A camera drone carries its gimbal ahead of the body on this plate, 150 a year, outdoors in light rain. Measured from the gimbal's pan axis on the middle plane, it sits on four M3 studs, two at 96.1 mm aft and 39.7 mm to either side and two at 106.2 mm aft and 17.9 mm to either side; the gimbal hangs below from four M3 posts at 42 mm to either side and 16 mm fore and aft; and a small camera stands on top, on two M2.5 screws 100 mm aft and 12.5 mm to either side. Between 88 and 90 mm aft the plate passes a body opening 58 mm wide and 3.6 mm high, and a hard landing pulls down with 300 N at the pan axis.

This is a cantilever, and its weak place is the neck that must pass the 58 mm opening. I make the neck 52 mm wide and the plate 3 mm thick. The load is 87.5 mm away there, so 300 N gives 26.3 N m over 52 × 3² / 6 = 78 mm³, or 337 MPa. Aluminium 6061 would yield near 275 MPa, so I choose 7075-T6.

A flat outline suits laser cutting, with no tool. Behind the neck the plate widens to 90 mm to reach the outer studs; ahead it widens to about 104 mm round the posts. The corners have 4 mm radii, which matters most where the neck begins. Studs and posts get 3.4 mm clearance holes. The two camera holes are drilled and tapped M2.5 in the plate itself, since 3 mm gives over six turns. There is a 14 mm hole on the pan axis, with four arc slots round it.

CAD program (CadQuery, mm):

```python
"""Nose plate. The gimbal's pan axis stands at x = 0, y = -217; +y points aft, +x to the aircraft's left, and z = 0 is the underside."""

import math

import cadquery as cq

CORNERS = [(-1, -1), (-1, 1), (1, 1), (1, -1)]  # front right, rear right, rear left, front left
CLEAR = {2: 2.4, 2.5: 2.9, 3: 3.4}  # clearance holes, ISO 273 medium
MOTOR_X, MOTOR_Y, ARM_SWEEP = 317.5, 235, 25
CLAMP_STATIONS = (300, 324)
CLAMP_BOLT = 14
NOSE_T = 3
PILOT_Y = -111
PILOT_SCREW = 12.5
PILOT_EAR_Y = -6
PAN_Y = -217
NOSE_HALF = [(24, -100), (45, -115), (45, -125.5), (25, -125.5), (28, -139), (38, -160), (41, -186), (48, -197), (52, -215), (46, -236), (50, -251), (36, -263)]
HANGER_X, HANGER_Y = 42, 16


def both_sides(half):
    return [*half, *[(-x, y) for x, y in reversed(half)]]


def four(x, y, centre=0):
    return [(sx * x, centre + sy * y) for sx, sy in CORNERS]


def point(place, x=0, y=0, z=0):
    return (place * cq.Location((x, y, z))).toTuple()[0]


def around_pan(radius, angle):
    a = math.radians(angle)
    return (radius * math.cos(a), PAN_Y + radius * math.sin(a))


ARMS = [cq.Location((sx * MOTOR_X, sy * MOTOR_Y, 0), (0, 0, 1), sy * (90 - sx * (90 - ARM_SWEEP))) for sx, sy in CORNERS]  # x points outward
BOLTS = [tuple(point(arm, -s, t)[:2]) for arm in ARMS for s in CLAMP_STATIONS for t in (-CLAMP_BOLT, CLAMP_BOLT)]
NOSE_BOLTS = [(x, y) for x, y in BOLTS if y < NOSE_HALF[0][1]]
PILOT_SCREWS = [(s * PILOT_SCREW, PILOT_Y + PILOT_EAR_Y) for s in (-1, 1)]

plate = (
    cq.Workplane("XY")
    .polyline(both_sides(NOSE_HALF[::-1]))
    .close()
    .extrude(NOSE_T)
    .edges("|Z")
    .fillet(4)
)
plate = (
    plate.pushPoints([*NOSE_BOLTS, *four(HANGER_X, HANGER_Y, PAN_Y)])
    .circle(CLEAR[3] / 2)
    .cutBlind(NOSE_T)
)
plate = plate.pushPoints(PILOT_SCREWS).circle(2.5 / 2).cutBlind(NOSE_T)  # M2.5
plate = plate.pushPoints([(0, PAN_Y)]).circle(7).cutBlind(NOSE_T)

# curved slots, 7 wide on a radius of 20
inner, outer = 20 - 7 / 2, 20 + 7 / 2
for start in range(22, 360, 90):
    middle, end = start + 23, start + 46
    plate = (
        plate.moveTo(*around_pan(inner, start))
        .threePointArc(around_pan(inner, middle), around_pan(inner, end))
        .tangentArcPoint(around_pan(outer, end), relative=False)
        .threePointArc(around_pan(outer, middle), around_pan(outer, start))
        .tangentArcPoint(around_pan(inner, start), relative=False)
        .close()
        .cutBlind(NOSE_T)
    )

result = plate
```
